A microscope's stage slide carries two coaxial drives, one above the other. Please design the piece that holds the upper pinion to the slide and takes its friction, so that turning the lower drive doesn't drag it round. Origin: the pinion's axis at the slide's top face, in mm.

- Slide: top face from x −4.25 to 12, with a pocket 14 across round the axis and M2.5 threads at x 6, y ±10.5.
- Pinion: steel hub, 7 in diameter, already guided by its shaft. A clip 12 across sits on it with its upper face at z 0; a shoulder 10 across faces down at z 2.7.
- Spring washer: 7.3 × 10, lies under the shoulder and gives 25 N when 0.7 high.
- Plate holder: sweeps over the slide at z 2.3, also at the threads.

A user may push the shaft up with 15 N. Medium and 70% ethanol reach this place. Yearly need: 1,000.

Friction has to end in something that moves with the slide but doesn't turn. A flat plate between the clip and the spring washer does that. Its thickness follows from the gap: 2.7 − 0.7 = 2 mm. It also stays 0.3 mm under the passing plate holder, so the two screws must be countersunk; their cones go 1.5 mm deep.

I cut it by laser from C260 brass sheet, which won't rust if the washer rubs through the plating, and plate it with dark nickel against spilled medium. The holes are drilled in a jig.

The hole for the hub is 7.3 mm. That leaves 0.15 mm all round, because the shaft already guides the pinion and a close fit here would fight it.

The plate measures 19 × 31 mm, covers the pocket and ends flush with the slide's edge at x 12. A push of 15 N acts 6 mm from the screws. Beside their countersinks 19.4 mm of width remains in all: 15 × 6 / (19.4 × 2² / 6) = 7 MPa.

The part in CadQuery (millimetres):

```python
"""Brake plate. Here z 0 is the plate's top face, 2 mm above the slide's top face; x and y are the brief's."""

import cadquery as cq

BRAKE_SCREWS = [(6, 10.5), (6, -10.5)]

result = (
    cq.Workplane("XY", origin=(2.5, 0, -2))
    .box(19, 31, 2, centered=(True, True, False))
    .edges("|Z")
    .fillet(2)
    .faces(">Z")
    .workplane(origin=(0, 0, 0))
    .hole(7.3)
    .pushPoints(BRAKE_SCREWS)
    .cskHole(2.8, 5.8, 90)
)
```
